The part is the weather skin over the upper half of a camera drone's hull, with the opening through which batteries and a 276 mm round deck go in. All sizes count from the hull's centre in the plane of its arms. It meets a lower half 362 mm across outside, with eight radial sockets of 42.2 mm at 22.5° and every 45°, fitting round 38 mm sleeves whose threads begin to rise at 229.5 mm radius. A foam seal between 151 and 158 mm radius sits on it 40 mm above the datum and pushes with about 20 N when the lid is shut. The lid's hinge takes two M3 screws 15 mm either side of the middle, 166 mm toward the tail, and a 14 mm release button slides fore and aft through the nose, 13 mm up. It lives outdoors and gets hard use; the yearly need is 200.

Like any cover that gets dropped and packed in a hurry, this one wants a tough plastic: polycarbonate, vacuum-formed with a 2 mm wall, then trimmed and drilled on a router. The sheet must be a UV-stabilised grade, as plain polycarbonate turns brittle in the sun and would lose the toughness it is chosen for.

The side curves inward from the seam, so the tool has no undercut. It ends in a flat land 40 mm up, with a 5 mm shoulder. That small radius keeps the land flat out to about 170 mm, enough for both seal and hinge screws.

The hatch is 300 mm across. The deck passes with 12 mm all round, and the seal still has 1 mm of land inside it.

The sockets are 38.2 mm inside, for a 0.1 mm bond on the sleeves, and run into the hull with 18 mm blends. The button's hole lies across the draw, so it is drilled afterwards in a jig. At 14.5 mm it leaves 0.25 mm round the button.

The part in CadQuery (millimetres):

```python
"""Upper shell."""

import math
import cadquery as cq

ARMS = 8
ARM_ANGLES = [22.5 + 45 * k for k in range(ARMS)]
M3_CLEAR = 3.4
WALL = 2
SHELL_R, SIDE_R, SHOULDER_R, CHINE_R = 181, 118, 5, 30
LAND_Z, BELLY_Z = 40, -61.5
SOCKET_D, SOCKET_END, SOCKET_BLEND = 42.2, 229, 18
HATCH_R = 150
TAPE_T = 0.5
HINGE_HOLE_Y = 166
HINGE_FIXED_X = 15
BUTTON_HOLE = 14.5
BUTTON_FACE = 180.8
BUTTON_Z = 13
LAND_HOLES = [(s * HINGE_FIXED_X, HINGE_HOLE_Y) for s in (-1, 1)]


def hull(inset, reach):
    """The body with its eight blended sockets, inset from the outer skin."""
    top, bottom = LAND_Z - inset, BELLY_Z + TAPE_T + inset
    side_at = lambda z: (SHELL_R - SIDE_R + math.sqrt((SIDE_R - inset) ** 2 - z * z), z)
    half = (
        cq.Sketch()
        .arc(side_at(bottom), side_at(0), side_at(top))
        .segment((0, top))
        .segment((0, bottom))
        .close()
        .assemble()
        .vertices(">Y and (not <X)")
        .fillet(SHOULDER_R - inset)
        .reset()
        .vertices("<Y and (not <X)")
        .fillet(CHINE_R - inset)
        .reset()
    )
    body = cq.Workplane("XZ").placeSketch(half).revolve(360, (0, 0, 0), (0, 1, 0))
    socket = (
        cq.Workplane("YZ", origin=(HATCH_R, 0, 0))
        .circle(SOCKET_D / 2 - inset)
        .extrude(reach - HATCH_R)
    )
    for angle in ARM_ANGLES:
        body = body.union(socket.rotate((0, 0, 0), (0, 0, 1), angle))
    return body.edges("%BSPLINE").fillet(SOCKET_BLEND + inset)


def skin():
    return hull(0, SOCKET_END).cut(hull(WALL, SOCKET_END + 6))


upper = cq.Workplane("XY").box(
    2 * SOCKET_END, 2 * SOCKET_END, 2 * LAND_Z, centered=(True, True, False)
)
land = cq.Workplane("XY", origin=(0, 0, LAND_Z))
hatch = land.circle(HATCH_R).extrude(-2 * WALL)
hinge_holes = land.pushPoints(LAND_HOLES).circle(M3_CLEAR / 2).extrude(-2 * WALL)
button = (
    cq.Workplane("XZ", origin=(0, -(BUTTON_FACE + 1), BUTTON_Z))
    .circle(BUTTON_HOLE / 2)
    .extrude(-4 * WALL)
)

result = skin().intersect(upper).cut(hatch).cut(hinge_holes).cut(button)
```
